Behind the battery of a small walking robot, a circuit board and the trunk's wiring need a firm hold. Datum: pelvis deck, top face, above the hip axis; x back, y right, z up.

- The deck is 2 mm thick and ends at x = 26, with battery straps round that edge at y = ±18 to ±24. Two M2.5 screws pass through it at x = 22.5, y = ±9; between those straps its underside is free behind x = 18.3, where another battery strap crosses it.
- Board: 62 × 44 mm, upright, front face at x = 35, centre z = 14. M2.5 holes: y = ±27.5, z = 5 and 32. Solder pins stick forward between the holes.
- Gyroscopes fill |y| < 13.5 above z = 44, back to x = 32.
- A power plug, 7 × 13 mm and 8 mm high, is bonded at y = -16 to -29, z = 55.5 to 63.5, its rear at x = 30. Its mate pulls off downward. Its own two wires, in 3.2 mm sleeves, leave rearward at y = -19.5 and -25, z = 67.5.
- Leads from above run down past z = 65 at y = -33, x = 10 to 17, and a bench supply's lead runs fore and aft beside them at y = -40, z = 65; others pass at y = 20, z = 57.

A lead may be tugged with 7 N. Make two a year.

The deck's underside is free at the two screws, so a 28 mm foot is folded forward beneath it. It ends at x = 18.5, just short of the strap that crosses there. The plate stands at x = 30, 4 mm behind the deck's edge, which leaves room for the straps. It is 2 mm aluminium 5052, laser-cut and folded.

Three millimetres remain between plate and board for spacers. A 52 × 19 mm window frees the solder pins.

Two posts, 8 mm wide, rise beside the gyroscopes with 2.5 mm clearance. The left one widens into a seat for the plug and then into a wing, 9 mm high, folded forward so that it lies flat against the upper leads. A slot in the wing takes a cable tie. The right post carries the other leads.

A 7 N tug at the wing acts 56 mm above the window's lower edge. Even if the 5 mm strip beside the window takes it alone, 392 N·mm on 5 × 2²/6 = 3.3 mm³ gives 118 MPa, against a yield of 193 MPa. Radii of 3 mm ease the posts' roots.

CAD program (build123d, mm):

```python
"""Tail plate. Hangs under the deck's rear edge and stands behind the battery; it takes the push and pull of the plugs, and any tug on the trunk's wiring.

Here z = 0 is the hip axis, 36 below the deck's top face; x and y are the brief's."""

from build123d import *

LEFT, RIGHT = -1, 1
LEG_T = 2
M25_CLEAR = 2.7
CABLE_TIE_W = 2.5
CABLE_TIE_T = 1
DECK_Z = 36
MAST_W = 28
MAST_SCREWS = [(x, y) for x in (5, 22.5) for y in (-9, 9)]
TAIL_X = 30
SERVO_BOARD_W, SERVO_BOARD_H, SERVO_BOARD_Z = 62, 44, 50
SERVO_BOARD_HOLES = [(u, v) for u in (-27.5, 27.5) for v in (-9, 18)]
TAIL_H, TAIL_WINDOW = 35, (52, 19)  # the solder pins of the circuit board's two supply connectors end in the window
POST_Y, POST_W, POST_TOP = 16, 8, {LEFT: 101, RIGHT: 97}
WING_Y, WING_Z, WING_H, WING_ROOT_Y, WING_FRONT, WING_SLOT_X = 35.5, 101, 9, 27.5, 8.5, 20
T_PLUG = (7, 13)
T_PLUG_Z = 91.5


def folded(middle, thickness):
    """The section of a sheet whose middle runs through these points, with a bend at each corner."""
    points = [Vector(p) for p in middle]
    runs = [(b - a).normalized() for a, b in zip(points, points[1:])]
    normals = [Vector(-r.Y, r.X) for r in runs]
    mitres = [normals[0], *((a + b) / (1 + a.dot(b)) for a, b in zip(normals, normals[1:])), normals[-1]]
    left, right = ([p + m * side * thickness / 2 for p, m in zip(points, mitres)] for side in (1, -1))
    with BuildSketch() as section:
        Polygon(*right, *reversed(left), align=None)
        for k in range(1, len(runs)):
            inner, outer = (left, right) if runs[k - 1].cross(runs[k]).Z > 0 else (right, left)
            fillet(section.vertices().sort_by_distance(inner[k])[0], thickness)
            fillet(section.vertices().sort_by_distance(outer[k])[0], 2 * thickness)
    return section.sketch


def tie_slot():
    with BuildSketch() as slot:
        with Locations((WING_SLOT_X, 0)):
            RectangleRounded(CABLE_TIE_T + 1, CABLE_TIE_W + 1, 0.4)
    return slot.sketch


x, z, top = TAIL_X + LEG_T / 2, DECK_Z - LEG_T - LEG_T / 2, SERVO_BOARD_Z + SERVO_BOARD_H / 2
seat_y, seat_z, fold, low, high = POST_Y + T_PLUG[1], T_PLUG_Z + 0.5, WING_Y - 1.5 * LEG_T, WING_Z - WING_H / 2, WING_Z + WING_H / 2
left = [(POST_Y, top), (POST_Y, POST_TOP[LEFT]), (WING_ROOT_Y, POST_TOP[LEFT]), (WING_ROOT_Y, high), (fold, high), (fold, low),
        (seat_y, low), (seat_y, seat_z), (POST_Y + POST_W, seat_z), (POST_Y + POST_W, top)]
with BuildPart() as plate:
    extrude(Plane.XZ * folded([(MAST_SCREWS[-1][0] - 4, z), (x, z), (x, DECK_Z + 3)], LEG_T), MAST_W / 2, both=True)
    with BuildSketch(Plane.YZ.offset(TAIL_X)) as back:
        with Locations((0, top - TAIL_H / 2)):
            RectangleRounded(SERVO_BOARD_W, TAIL_H, 3)
            RectangleRounded(*TAIL_WINDOW, 3, mode=Mode.SUBTRACT)
        Polygon(*[(-y, height) for y, height in left], align=None)
        with Locations((POST_Y, top)):
            Rectangle(POST_W, POST_TOP[RIGHT] - top, align=(Align.MIN, Align.MIN))
        fillet([v for v in back.vertices() if abs(v.Y - top) < 0.1 and abs(v.X) < WING_ROOT_Y], 3)
        fillet([v for v in back.vertices() if v.Y > T_PLUG_Z and v.X > 1 - fold], 1)
        with Locations(*[(u, SERVO_BOARD_Z + v) for u, v in SERVO_BOARD_HOLES]):
            Circle(M25_CLEAR / 2, mode=Mode.SUBTRACT)
    extrude(amount=LEG_T)
    extrude(Plane.XY.offset(WING_Z) * folded([(x, 1 - fold), (x, -WING_Y), (WING_FRONT, -WING_Y)], LEG_T), WING_H / 2, both=True)
    fillet(plate.edges().filter_by(Axis.Y).group_by(Axis.X)[0], 1)
    extrude(Plane.XZ.offset(WING_Y) * Pos(0, WING_Z) * tie_slot(), LEG_T, both=True, mode=Mode.SUBTRACT)
    with Locations(*[(*p, z) for p in MAST_SCREWS[2:]]):
        Hole(M25_CLEAR / 2)

result = plate.part
```
